Two of these pieces, 400 a year, close to form the hexagonal column under a palletizing robot.

- The column measures 900 mm across its outer flats.
- It stands on a floor plate whose top is 15 mm above the ground, and carries a top plate whose underside is at 477 mm. Both plates are welded on.
- The two pieces are alike and are welded to each other.
- The robot above weighs up to 1.8 t and tips the column with 12 kN m.
- An overrun of the robot's swing twists it with 50 kN m.
- The column stands in dust.

Half a hexagon can end at its corners or in the middle of two flats. I choose the flats. It costs a third bend, but all six corners then come from the press brake, and each seam is a plain butt weld between flat edges.

The piece is laser-cut from 8 mm S235, 462 mm high, and bent three times by 60° with an inside radius of 12 mm, one and a half times the thickness.

Strength doesn't ask for 8 mm. The twist gives 50 kN m / (2 × 0.69 m² × 8 mm) = 4.5 MPa in the closed column, and tipping gives about 2 MPa. The closed shape does the work: left open along a seam, the same sheet would twist far more. Paint goes on after welding, so that it also covers the seams.

The model, in FreeCAD:

```python
"""Pedestal wall."""

import math
import FreeCAD as App
import Part
from FreeCAD import Vector


def polar(r, angle):
    return r * math.cos(math.radians(angle)), r * math.sin(math.radians(angle))


def bent_section(points, t, r):
    """The section of a bent sheet: points run along its middle, r is the inside radius."""
    path = [Vector(x, y, 0) for x, y in points]
    ways = [(b - a).normalize() for a, b in zip(path, path[1:])]
    left = [Vector(-w.y, w.x, 0) for w in ways]
    sides, ends = [], []
    for side in (t / 2, -t / 2):
        edges = []
        here = first = path[0] + left[0] * side
        for k in range(1, len(ways)):
            turn = math.copysign(1, ways[k - 1].cross(ways[k]).z)
            middle = (left[k - 1] + left[k]).normalize()
            centre = path[k] + middle * (turn * (r + t / 2) / middle.dot(left[k]))
            arc = [centre + n * (side - turn * (r + t / 2)) for n in (left[k - 1], middle, left[k])]
            edges += [Part.makeLine(here, arc[0]), Part.Arc(*arc).toShape()]
            here = arc[2]
        last = path[-1] + left[-1] * side
        edges.append(Part.makeLine(here, last))
        sides.append(edges)
        ends.append((first, last))
    start, end = [Part.makeLine(a, b) for a, b in zip(*ends)]
    return Part.Face(Part.Wire(sides[0] + [end] + sides[1][::-1] + [start]))


PEDESTAL_FLATS, PEDESTAL_WALL, PEDESTAL_BEND_R, PEDESTAL_WALL_Z = 900, 8, 12, (15, 477)
PEDESTAL_PATH = [
    (0, (PEDESTAL_WALL - PEDESTAL_FLATS) / 2),
    *(polar((PEDESTAL_FLATS - PEDESTAL_WALL) / math.sqrt(3), a) for a in (-60, 0, 60)),
    (0, (PEDESTAL_FLATS - PEDESTAL_WALL) / 2),
]

section = bent_section(PEDESTAL_PATH, PEDESTAL_WALL, PEDESTAL_BEND_R)
section.translate(Vector(0, 0, PEDESTAL_WALL_Z[0]))
wall = section.extrude(Vector(0, 0, PEDESTAL_WALL_Z[1] - PEDESTAL_WALL_Z[0]))

result = wall
Part.show(result)
```
